- Parks a spring-lifted arm at the wearer's hip, so that it stays down without being held.
- Datum: centre of the outer face of a round stem, 15 across. x points away from the wearer, y up.
- An M6 bolt comes through the stem on the x axis and reaches 11.5 beyond its face.
- The arm is a tube of 34.9. It is pushed in from below and rests at its first bend, of 85 mm centre-line radius, so it lies askew.
- At rest its axis passes near x = 25, y = -28.
- The arm's springs press it upward with about 120 N.
- The wearer finds the hook by feel; clothing and hands brush past it.
- Quantity: 300 a year.

The springs push the tube up, so the hook is an arch that opens downward and needs no latch. Its bore of 43 leaves 4 mm all round the tube, of which the bend's bow takes about 1 mm. The outer side runs on to 45° below the centre, and the inner side ends above it. That leaves a mouth of about 42.7, through which the 34.9 tube passes easily yet cannot slide off outward.

A bend lying askew would bear on the bore's edges, so both ends are flared at 30°, 5 deep. The hook is 26 wide.

It is profiled from 6061 plate, a flat outline that is turned over for the second flare and set on edge for the thread. The wall is thickest near the base, where the 120 N bends it most, and thins toward the tip. The M6 thread is 13 deep for the bolt's 11.5. The outer edges of both end faces are chamfered for hands and clothing. That alone would leave the corners of the tip and of the inner side's lower end sharp across the hook's width, just where a hand feels for the mouth and the tube goes in. So these are rounded to R1.5 in the outline. Toward both end faces the flares cut the rounding away again on the bore's side, and what they leave sharp there is broken by hand to about R0.5.

CAD program (build123d, mm):

```python
"""Hip hook. x points away from the stem, y up."""

from math import radians, tan
from build123d import *

HOOK_W, HOOK_R, HOOK_WALL, HOOK_AT, HOOK_BASE, HOOK_TIP_ANGLE = 26, 21.5, 7, (25, -28), (10, 17), -45
HOOK_FLARE, HOOK_FLARE_ANGLE = 5, 30  # the tube lies askew in the hook, at the belly of its first bend, so the hook is flared and its tip cut back
HOOK_THREAD_L = 13
HIGH = (Align.CENTER, Align.CENTER, Align.MAX)
COARSE = {4: 0.7, 5: 0.8, 6: 1, 8: 1.25}


def turned(profile):
    """A solid of revolution about z from (radius, z) corners."""
    with BuildPart() as part:
        with BuildSketch(Plane.XZ):
            Polygon(*profile, align=None)
        revolve(axis=Axis.Z)
    return part.part


def tapped(d, depth, pitch=None, point=118):
    """A blind tapped hole down from z = 0; the core drill goes 2.5 pitches further."""
    pitch = pitch or COARSE[d]
    core, end = (d - pitch) / 2, depth + 2.5 * pitch
    return turned([(0, 0), (d / 2, 0), (d / 2, -depth), (core, -depth), (core, -end), (0, -end - core / tan(radians(point / 2)))])


def hook_profile():
    (thick, half), (x, y) = HOOK_BASE, HOOK_AT
    with BuildSketch() as side:
        with Locations((x - 1, y + 2)):  # the wall thins toward the tip
            Circle(HOOK_R + HOOK_WALL)
        with Locations(Pos(x, y) * Rot(0, 0, HOOK_TIP_ANGLE)):
            Polygon((0, 0), (-40, -40), (40, -40), (40, 0), align=None, mode=Mode.SUBTRACT)
        Polygon((-9, half), (-9, -60), (x, -60), (x, -half - 2), (0, -half - 2), (0, half), align=None, mode=Mode.SUBTRACT)
        Polygon((0, half), (0, -half - 2), (2 * thick, -half - 2), (2 * thick, -4), (thick - 3, half), align=None)
        with Locations(HOOK_AT):
            Circle(HOOK_R, mode=Mode.SUBTRACT)
        fillet(side.vertices().sort_by_distance((2 * thick - 3, 2, 0))[0], 10)
        fillet(side.vertices().group_by(Axis.Y)[-1], 3)
        # Hands feel for the mouth at the tip and at the inner side's lower end; what the flares leave sharp there is broken by hand
        fillet(side.vertices().sort_by(Axis.Y)[:2], 1.5)
        fillet(side.vertices().sort_by_distance((0, -half - 2, 0))[:2], 1.5)
    return side.sketch.face()


with BuildPart() as hook:
    with BuildSketch():
        add(hook_profile())
    extrude(amount=HOOK_W / 2, both=True)
    chamfer([edge for face in hook.faces().filter_by(Plane.XY) for edge in face.edges()], 0.8)
    with Locations([Pos(*HOOK_AT) * Rot(turn, 0, 0) * Pos(0, 0, HOOK_W / 2) for turn in (0, 180)]):
        Cone(HOOK_R - tan(radians(HOOK_FLARE_ANGLE)), HOOK_R + HOOK_FLARE * tan(radians(HOOK_FLARE_ANGLE)), HOOK_FLARE + 1, align=HIGH, mode=Mode.SUBTRACT)
    add(Rot(0, -90, 0) * tapped(6, HOOK_THREAD_L), mode=Mode.SUBTRACT)

result = hook.part
```
